Under a floor cleaning robot, a narrow box collects the water wrung from the washing roller. It slides in from the right, and needs a guide that also holds its suction fitting. Positions are from the robot's centre on the floor: x forward, y left, z up, in mm.

- The box is 19 wide, from x -134.5 to -115.5. Its underside is at z 12 and its inner end at y 138.
- The guide hangs from the chassis at z 48, on 3.5 mm screws at x -146 and y -124, 0 and 124.
- The fitting has a 10 mm thread. Its axis runs along y at x -125, z 21.5, and its seat faces the box at y 142.
- The full box weighs 5 N. Careless hands shove it home with 50 N.
- A finger must reach under the box to the right of y -143.
- The roller, 32 in radius, turns about x -80, z 32, and can sink by 5.
- Nothing may hang lower than z 10.
- It is always wet with dirty water. 2,000 a year.

Only 2 mm lie between the box and the lowest level allowed, so the floor of the guide must be thin. Stainless sheet of 1.21 mm puts its underside at z 10.8 and stands the dirty water. It is cut by laser, bent and painted.

The section is a flange under the chassis, a rear wall, a floor and a front wall only 7 mm high, which guides the box and stays 2.6 mm from the roller at its lowest. The channel is 20.4 mm wide and leaves the box 1.4 mm of play. It starts at y -134, so a finger gets under the end of the box.

At the far end a tab 15 mm wide turns up to hold the fitting in a 10.2 mm hole. A 50 N shove acts 10.1 mm above the middle of the floor sheet: 505 N mm on 3.66 mm³ is 138 MPa, under the 205 MPa at which this steel yields. Sheet of 0.8 mm, with a lever of 9.9 mm, would see 309 MPa and bend.

CAD program (build123d, mm):

```python
"""Cradle. The sewage box slides in it; its end tab holds the suction elbow."""

import math
from build123d import *

FAR = 300  # beyond the robot
PLATFORM_Z = 48
TUNNEL_W = 131
CRADLE_SCREWS = [(-146, y) for y in (-124, 0, 124)]
CLEAR = {2.2: 2.5, 2.9: 3.3, 3: 3.4, 3.5: 3.9, 4: 4.5, 5: 5.5}
STRIP = 1.21
SEWAGE_X = (-134.5, -115.5)
SEWAGE_Z = (12, 80)
SEWAGE_END = 138
SUCTION_AT, SUCTION_D = (sum(SEWAGE_X) / 2, 21.5), 10


def polar(r, degrees):
    return r * math.cos(math.radians(degrees)), r * math.sin(math.radians(degrees))


def outline(*corners):
    """A polygon through (x, y), or (x, y, r) where the corner is rounded."""
    turning = sum(a[0] * b[1] - b[0] * a[1] for a, b in zip(corners, corners[1:] + corners[:1]))
    with BuildSketch(mode=Mode.PRIVATE) as sketch:
        Polygon(*[c[:2] for c in (corners if turning > 0 else corners[::-1])], align=None)
        for x, y, r in (c for c in corners if len(c) == 3 and c[2] > 0):
            fillet(sketch.vertices().sort_by_distance((x, y, 0))[0], r)
    return sketch.sketch


def discs(d, *places):
    with BuildSketch(mode=Mode.PRIVATE) as sketch:
        with Locations(*(places or [(0, 0)])):
            Circle(d / 2)
    return sketch.sketch


def bent_strip(t, *points):
    """The edge view of a sheet of thickness t, bent at the corners of its middle line to an inner radius of t."""
    ways = [(Vector(b) - Vector(a)).normalized() for a, b in zip(points, points[1:])]
    left, right = [], []
    for point, a, b in zip(points, ways[:1] + ways, ways + ways[-1:]):
        shift, turn = Vector(-a.Y - b.Y, a.X + b.X) * (t / 2 / (1 + a.dot(b))), round(a.cross(b).Z)
        for edge, way in ((left, 1), (right, -1)):
            corner = Vector(point) + shift * way
            edge.append((corner.X, corner.Y, abs(turn) * t * (1.5 - way * turn / 2)))
    return outline(*left, *right[::-1])


def prism(sketch, z0, z1, taper=0, at=None, plane=Plane.XY):
    """The sketch extruded from z0 to z1 of the plane. It narrows toward z1 by the taper, and has its true size at z0, or at "at"."""
    way, solids = Vector(0, 0, math.copysign(1, z1 - z0)), []
    for face in sketch.faces():
        solid = Solid.extrude(Pos(0, 0, z0) * face, way * abs(z1 - z0))
        if taper:
            walls = [f for f in solid.faces() if abs(f.normal_at().Z) < 0.5]
            solid = solid.draft(walls, Plane((0, 0, z0 if at is None else at), z_dir=way), taper)
        solids.append(plane * solid)
    return Part(solids)


def across(sketch, y0=-FAR, y1=FAR):
    """A side view, drawn in x and z, extruded along y."""
    return prism(sketch, -y1, -y0, plane=Plane.XZ)


def pad(*args, **sizes):
    add(prism(*args, **sizes))


def pocket(*args, **sizes):
    add(prism(*args, **sizes), mode=Mode.SUBTRACT)


def remove(*solids):
    add(list(solids), mode=Mode.SUBTRACT)


def facing(degrees):
    """An upright plane through the z axis whose normal points that way; its y is the height."""
    return Plane((0, 0, 0), x_dir=polar(1, degrees + 90), z_dir=polar(1, degrees))


FORE = facing(0)
CRADLE_END = SEWAGE_END + 4

t, (back, front), low = STRIP, SEWAGE_X, SEWAGE_Z[0]
x0, x1, z0, z1 = back - 0.8 - t / 2, front + 0.6 + t / 2, low - t / 2, PLATFORM_Z - t / 2
with BuildPart() as cradle:
    add(across(bent_strip(t, (CRADLE_SCREWS[0][0] - 6, z1), (x0, z1), (x0, z0), (x1, z0), (x1, low + 7)), -TUNNEL_W - 3, TUNNEL_W))
    pad(bent_strip(t, (TUNNEL_W, z0), (CRADLE_END + t / 2, z0), (CRADLE_END + t / 2, low + 18)), back + 2, front - 2, plane=FORE)
    pocket(discs(CLEAR[3.5], *CRADLE_SCREWS), z1 - t, z1 + t)
    remove(across(discs(SUCTION_D + 0.2, SUCTION_AT), SEWAGE_END, FAR))

result = cradle.part
```
